- Holds one leg of a tubular frame that bends tall growth forward ahead of a flail head. The frame must come off for transport or repair.
- The leg is round tube, 22 mm outside, with 2 mm wall. Its axis runs 14 mm outside the flat face of the head's steel side plate.
- Two M8 bolts cross leg and plate at right angles to the plate, 20 and 68 mm above the leg's foot.
- Growth pushes the frame backward, along the plate. The part must outlast the leg, which yields at about 135 Nm.
- The bolts should not have to carry that bending.
- Exposed to weather and mulch. 600 a year.

To spare the bolts, the leg has to be gripped over a length. I use a piece of square tube, 28 × 28 × 2.5 mm and 88 mm long, welded to the side plate. A flat side welds to the plate far better than a round one, and half of 28 mm puts the leg's axis at the required 14 mm.

Inside it measures 23 mm, so the leg slips in with 0.5 mm all round, even after coating. That play lets the frame's top move a few millimetres; the bolts only need to be snug.

The bending becomes a couple of forces at the two ends, about 135 / 0.088 = 1.5 kN each. The 9 mm holes are in the faces beside the leg, near the neutral axis for a backward push, so they cost little strength. Sawn S235 tube, cross-drilled in a jig, does the job.

The model, in OpenSCAD:

```openscad
// Socket.

$fn = 96;

CLEAR_8 = 9;
SOCKET = 28;
SOCKET_WALL = 2.5;
SOCKET_CORNER = 4;
SOCKET_L = 88;
SOCKET_BOLTS = [20, 68];
eps = 0.01;

module rounded_square(size, r) {
    offset(r = r)
        square(size - 2 * r, center = true);
}

difference() {
    linear_extrude(height = SOCKET_L)
        rounded_square(SOCKET, SOCKET_CORNER);

    translate([0, 0, -eps])
        linear_extrude(height = SOCKET_L + 2 * eps)
            rounded_square(SOCKET - 2 * SOCKET_WALL, SOCKET_CORNER - SOCKET_WALL);

    for (z = SOCKET_BOLTS)
        translate([0, 0, z])
            rotate([0, 90, 0])
                cylinder(d = CLEAR_8, h = 2 * SOCKET, center = true);
}
```
